Behind a welding table's stand is a room for its electrics. Design the lid that shuts it and carries them. Datum: floor level at the stand's middle, x to the right, seen from outside.

The stand is 500 mm wide. The lid may cover heights from 20 to 285 mm; above is an open niche with a motor. M5 threads: x = 0, ±118 and ±236 at heights 42 and 270, and x = ±236 at 156. A rubber gasket lies between. Inside, two upright ribs, 13 mm thick at x = ±208, reach back to the gasket's plane.

To carry: two panel sockets (housings 140 × 43 and 93 × 43 mm, openings 108 × 35 and 60 × 35, M4 screws on 130 × 32 and 83 × 32); an M32 × 1.5 hose fitting; a 34 mm grommet for the motor's leads; an M4 earth post; a 70 × 56 mm board on M3 posts, 61 × 47 apart.

IP65, spatter outside, plugs pulled by hand. 150 a year.

All the electrics sit on the lid, so they can be wired on the bench and fitted as one unit. It is a flat sheet of 4 mm S235, 496 × 259 mm, laser-cut, drilled, tapped, chamfered and painted.

Twelve 5.5 mm holes match the stand's threads. No two neighbours are more than 118 mm apart, so the sheet stays stiff enough to press the gasket between them.

The sockets stand one above the other at x = 60, 60 mm apart, which leaves 17 mm between their housings. The hose fitting is at x = −150, well away from the plugs. The grommet is at the top middle, so the leads go straight up to the motor. The board's posts are in the upper corner, clear of the sockets, and the board's edge at x = 195 stays 6.5 mm short of the rib.

The sockets, board and earth post screw into threads in the sheet. At 4 mm, the M32 thread has only 2.7 turns, which suits a light plastic fitting but no pull on the hose.

The gasket parts the lid from the stand, so the lid relies on the earth post, and paint under the post would leave it unearthed. So the post's thread and a 14 mm spot round it on the inner face are masked before painting. The thirteen M3 and M4 threads run right through the sheet, and dry they would miss IP65, so the board's posts and the sockets' screws are set in thread sealant. Sealant could insulate the earth post: it is screwed in dry, and the end of its thread is then sealed from outside.

The part in build123d (millimetres):

```python
"""Stand cover, drawn lying flat: y is the height over the floor, and z runs outward from the gasket's side."""

import math
from collections import namedtuple
from build123d import *

STOCK = 3
PITCH = {3: 0.5, 4: 0.7, 5: 0.8, 6: 1, 8: 1.25, 10: 1.5, 12: 1.75, 16: 2, 20: 2.5}
CORE = {3: 2.5, 4: 3.3, 5: 4.2, 6: 5, 8: 6.8, 10: 8.5, 12: 10.2, 16: 14, 20: 17.5}
CLEAR = {3: 3.4, 4: 4.5, 5: 5.5, 6: 6.6, 8: 9, 10: 11, 12: 13.5, 20: 22}
SINK = 2.24  # ISO 10642 head across, in diameters
GLAND_D, GLAND_PITCH = 32, 1.5  # IEC 60423 M32 x 1.5 entries
Socket = namedtuple("Socket", "length pitch window contacts")  # contacts: (diameter, columns, rows, pitch, middle) of each insert
POWER_SOCKET = Socket(140, (130, 32), (108, 35), [(4, 2, 3, 10, -36), (2.5, 4, 3, 8, 0), (1.6, 3, 4, 5, 36)])  # EN 175301-801 size 24 B
SIGNAL_SOCKET = Socket(93, (83, 32), (60, 35), [(1.6, 7, 6, 5, 0)])  # size 10 B
PLATE_T = 20
COVER_T = 4
BOARD_PITCH = (61, 47)
GROMMET_D = 34
STAND_HALF = 250
STAND_WEB_Z, STAND_WEB_T = 277, 8  # a cast web parts the sealed room of sockets and board from the tilt motor's open niche, and sheds water to the back
STAND_SCREWS = [(118 * k, z) for k in range(-2, 3) for z in (42, STAND_WEB_Z - 7)] + [(x, 156) for x in (-236, 236)]
STAND_POWER, STAND_SIGNAL, STAND_GLAND, STAND_GROMMET, STAND_EARTH, STAND_BOARD = (60, 150), (60, 90), (-150, 120), (0, 225), (170, 120), (160, 215)
CENTRE = [(0, 0)]
Flat = namedtuple("Flat", "z d at island", defaults=[(0, 0), 0])  # faced round, or a ring round an island
Bore = namedtuple("Bore", "top z d lead at", defaults=[1, (0, 0)])  # with its lead-in chamfer
Pocket = namedtuple("Pocket", "top z corners")
Holes = namedtuple("Holes", "kind d at top depth head", defaults=[None])  # tap, tap through, drill, spot, ream, ream blind or sink; head: a counterbore's (across, floor)
Side = namedtuple("Side", "plane cuts")  # what is machined from one direction


def box(w, h, r=0, at=(0, 0)):
    return [(at[0] + i * w / 2, at[1] + j * h / 2, r) for i, j in ((-1, -1), (1, -1), (1, 1), (-1, 1))]


def grid(w, h, at=(0, 0)):
    return [p[:2] for p in box(w, h, 0, at)]


def facing(origin, normal, x):
    return Plane(origin=origin, x_dir=x, z_dir=normal)


def moved(plane, x=0, y=0, z=0):
    return facing(plane.from_local_coords((x, y, z)), plane.z_dir, plane.x_dir)


def outline(points, plane=Plane.XY):
    """The face inside a polygon; a third number rounds that corner."""
    spots, runs = [Vector(p[0], p[1]) for p in points], []
    for k, p in enumerate(spots):
        r = points[k][2] if len(points[k]) > 2 else 0
        a, b = (spots[k - 1] - p).normalized(), (spots[(k + 1) % len(spots)] - p).normalized()
        half = math.radians(a.get_angle(b)) / 2
        runs.append((p + a * r / math.tan(half), p + (a + b).normalized() * r * (1 / math.sin(half) - 1), p + b * r / math.tan(half)) if r else (p,))
    edges = []
    for run, after in zip(runs, runs[1:] + runs[:1]):
        edges += [Edge.make_three_point_arc(*run)] if len(run) > 1 else []
        edges += [Edge.make_line(run[-1], after[0])] if (after[0] - run[-1]).length > 1e-6 else []
    face = Face(Wire(edges))
    return plane * (face if face.normal_at().Z > 0 else -face)


def spun(points, plane=Plane.XY):
    return Solid.revolve(outline(points, facing(plane.origin, -plane.y_dir, plane.x_dir)), 360, Axis(plane.origin, plane.z_dir))


def turn(points, plane=Plane.XY, mode=Mode.ADD):
    """Revolves (radius, height) points about the plane's normal."""
    revolve(outline(points, facing(plane.origin, -plane.y_dir, plane.x_dir)), Axis(plane.origin, plane.z_dir), mode=mode)


def prism(points, low, high, plane=Plane.XY, mode=Mode.ADD, taper=0):
    """Extrudes an outline from one height to another; taper narrows it on the way."""
    face = outline(points, plane.offset(low))
    extrude(face if high > low else -face, abs(high - low), taper=taper, mode=mode)


def rods(d, spots, low, high, plane=Plane.XY, mode=Mode.ADD, taper=0):
    """Round bosses or plain holes."""
    shape = spun([(0, low), (d / 2, low), (d / 2 - abs(high - low) * math.tan(math.radians(taper)), high), (0, high)])
    add([shape.moved(moved(plane, *p).location) for p in spots], mode=mode)


def sleeve(outer, inner, low, high, edge=0):
    """The section of a bush, with both outer edges broken."""
    r = outer / 2
    return [(inner / 2, low), *([(r - edge, low), (r, low + edge), (r, high - edge), (r - edge, high)] if edge else [(r, low), (r, high)]), (inner / 2, high)]


def core_of(d):
    return CORE.get(d, d - GLAND_PITCH)


def drilled_depth(holes):
    """A blind thread is drilled three pitches deeper."""
    return holes.depth + (3 * PITCH[holes.d] if holes.kind == "tap" else 0)


def hole_section(h):
    r, low = h.d / 2, h.top - h.depth
    if h.kind == "tap":
        floor = h.top - drilled_depth(h)
        points = [(0, floor - 0.18 * core_of(h.d)), (core_of(h.d) / 2, floor), (core_of(h.d) / 2, low), (r, low)]
    elif h.kind == "ream blind":
        points = [(0, low - 0.6 * (r - 0.15)), (r - 0.15, low), (r, low)]
    elif h.kind == "sink":
        points = [(0, low), (CLEAR[h.d] / 2, low), (CLEAR[h.d] / 2, h.top - (SINK * h.d - CLEAR[h.d]) / 2)]
        r = SINK * h.d / 2
    else:
        points = [(0, low), (r, low)]
    if h.head:
        points, r = points + [(r, h.head[1]), (h.head[0] / 2, h.head[1])], h.head[0] / 2
    return points + [(r, h.top), (0, h.top)]


def machine(*sides):
    """Cuts the faces, bores, pockets and holes of each side."""
    for plane, cuts in sides:
        for c in cuts:
            if isinstance(c, Flat):
                turn(sleeve(c.d, c.island, c.z, c.z + 4 * STOCK), moved(plane, *c.at), Mode.SUBTRACT)
            elif isinstance(c, Bore):
                r = c.d / 2
                mouth = [(r, c.top - c.lead), (r + c.lead, c.top)] if c.lead else [(r, c.top)]
                turn([(0, c.z), (r, c.z), *mouth, (0, c.top)], moved(plane, *c.at), Mode.SUBTRACT)
            elif isinstance(c, Pocket):
                prism(c.corners, c.z, c.top, plane, Mode.SUBTRACT)
            else:
                add([spun(hole_section(c)).moved(moved(plane, *p).location) for p in c.at], mode=Mode.SUBTRACT)


Plate = namedtuple("Plate", "rim thick holes sides windows", defaults=[(), (), ()])


def plate_blank(plate):
    with BuildPart() as piece:
        prism(plate.rim, 0, plate.thick) if isinstance(plate.rim, list) else rods(plate.rim, CENTRE, 0, plate.thick)
        for d, spots in plate.holes:
            rods(d, spots, 0, plate.thick, mode=Mode.SUBTRACT)
        for window in plate.windows:
            prism(window, 0, plate.thick, mode=Mode.SUBTRACT)
    return piece.part


def from_top(thick, *holes):
    """Holes (kind, size, places) through a plate."""
    return Side(Plane.XY.offset(thick), [Holes(kind, d, spots, 0, thick) for kind, d, spots in holes])


def socket_screws(power, signal):
    return grid(*POWER_SOCKET.pitch, power) + grid(*SIGNAL_SOCKET.pitch, signal)


def socket_windows(power, signal):
    return [box(*POWER_SOCKET.window, 3, power), box(*SIGNAL_SOCKET.window, 3, signal)]


STAND_ROOM_FROM, STAND_ROOM_TO = PLATE_T + 2, STAND_WEB_Z + STAND_WEB_T / 2
STAND_ROOM, STAND_ROOM_Z = (2 * STAND_HALF - 4, STAND_ROOM_TO - STAND_ROOM_FROM), (STAND_ROOM_FROM + STAND_ROOM_TO) / 2
# Masked before painting: the earth post's thread and a spot of 14 round it on the gasket's side. The post goes in dry and is sealed from outside; the other M3 and M4 threads take sealant
STAND_COVER = Plate(box(*STAND_ROOM, 6, (0, STAND_ROOM_Z)), COVER_T, [(CLEAR[5], STAND_SCREWS), (GROMMET_D, [STAND_GROMMET])],
                    [from_top(COVER_T, ("tap through", GLAND_D, [STAND_GLAND]), ("tap through", 3, grid(*BOARD_PITCH, STAND_BOARD)), ("tap through", 4, [STAND_EARTH, *socket_screws(STAND_POWER, STAND_SIGNAL)]))],
                    socket_windows(STAND_POWER, STAND_SIGNAL))
plate = STAND_COVER

with BuildPart() as piece:
    add(plate_blank(plate))
    machine(*plate.sides)

result = piece.part
```
